Small brushed motors in a cleaning robot each drive a nylon wheel of 48 teeth, module 0.6, 20 degrees, profile shift -0.3, with its axis 18 mm from the motor's. Design the pinion for a 4:1 reduction. The shaft is 2 mm across, 1.5 mm over its flat. Measured from the motor's face, the wheel's teeth run from 3 to 6 mm, a plate ends at 2.5 mm, and a fixed post stands in front of the shaft at 7.5 mm. Torque reaches 12 mN m on the slowest motor, and speed 14,000 rpm on the fastest. The gears are greased once for life. Each robot has four of these drives, which makes 200,000 pinions a year.

With 48 teeth on the wheel, 4:1 means 12 on the pinion. Below 17 teeth the roots are undercut unless the profile is shifted by (17 - 12) / 17 = 0.29, so I shift it by +0.3, which the wheel's -0.3 matches at the 18 mm centres.

At 12 mN m the tooth force is 12 / 3.6 = 3.3 N. On 3 mm of face, with a form factor of about 0.35, that is 3.3 / (3 x 0.6 x 0.35) = 5 MPa, light work for acetal. Acetal also runs well against nylon, and at this number moulding beats cutting.

The pinion is 3.8 mm long, so it covers the wheel's full width when it is pressed on a little high or low. The D-shaped bore is 1.96 mm, 0.04 mm under the shaft: the grip holds it in place and the flat carries the torque. About 2 mm of wall remain between bore and tooth roots.

The part in build123d (millimetres):

```python
"""Motor pinion. z = 0 is its end toward the motor, which stands 2.7 mm from the motor's face."""

import functools
from math import acos, cos, degrees, pi, radians, sin, sqrt, tan
from build123d import *

DRAFT = 0.6
MODULE = 0.6
PINION = 12
SHIFT = 0.3
BACKLASH = 0.16
GEAR_W = 3
SUBTRACT = Mode.SUBTRACT


def polar(r, angle, at=(0, 0)):
    return at[0] + r * cos(radians(angle)), at[1] + r * sin(radians(angle))


def rect(x0, x1, y0, y1, r=0, grow=0):
    with BuildSketch() as s:
        with Locations(((x0 + x1) / 2, (y0 + y1) / 2)):
            Rectangle(abs(x1 - x0) + 2 * grow, abs(y1 - y0) + 2 * grow)
        if r:
            fillet(s.vertices(), r)
    return s.sketch


def discs(d, points=((0, 0),)):
    with BuildSketch() as s:
        with Locations(*points):
            Circle(d / 2)
    return s.sketch


def d_hole(d=3, over_flat=2.5):
    return discs(d) & rect(-d, d, -d, over_flat - d / 2)


def drafted(sketch, z0, z1, angle=DRAFT):
    """The sketch at z0, drawn to z1; it narrows on the way by the draft angle."""
    solids = []
    for face in sketch.faces():
        with BuildPart() as feature:
            extrude(face, amount=abs(z1 - z0), dir=(0, 0, 1))
            if angle:
                draft(feature.faces().sort_by(Axis.Z)[1:-1], Plane.XY, angle)
        solids.append(feature.solid() if z1 > z0 else feature.solid().mirror(Plane.XY))
    return Pos(0, 0, z0) * Part(solids)


def pad(sketch, z0, z1, angle=DRAFT, on=Plane.XY, mode=Mode.ADD):
    add(on.location * drafted(sketch, z0, z1, angle), mode=mode)


def pocket(sketch, z0, z1, angle=DRAFT, on=Plane.XY):
    pad(sketch, z0, z1, angle, on, SUBTRACT)


@functools.cache
def gear(teeth, shift):
    """Involute teeth of 20 degrees with round roots, one centred on +x."""
    pitch = MODULE * teeth / 2
    base, root, tip = pitch * cos(radians(20)), pitch + MODULE * (shift - 1.05), pitch + MODULE * (shift + 0.95)
    involute = lambda r: sqrt(max((r / base) ** 2 - 1, 0)) - acos(min(base / r, 1))
    thick = MODULE * (pi / 2 + 2 * shift * tan(radians(20))) - BACKLASH / 2
    half = lambda r: degrees(thick / (2 * pitch) + involute(pitch) - involute(r))
    radii = (root, pitch + MODULE * shift * 0.5, tip)
    edges = []
    for k in range(teeth):
        at = k * 360 / teeth
        up, down = [polar(r, at - half(r)) for r in radii], [polar(r, at + half(r)) for r in radii[::-1]]
        edges += [Edge.make_three_point_arc(*up), Edge.make_line(up[-1], down[0]), Edge.make_three_point_arc(*down),
                  Edge.make_three_point_arc(down[-1], polar(root - 0.3 * MODULE, at + 180 / teeth), polar(root, at + 360 / teeth - half(root)))]
    with BuildSketch() as s:
        make_face(edges)
    return s.sketch


with BuildPart() as pinion:
    pad(gear(PINION, SHIFT), 0, GEAR_W + 0.8, 0)
    pocket(d_hole(1.96, 1.47), 0, 5, 0)  # for a 2 mm D shaft

result = pinion.part
```
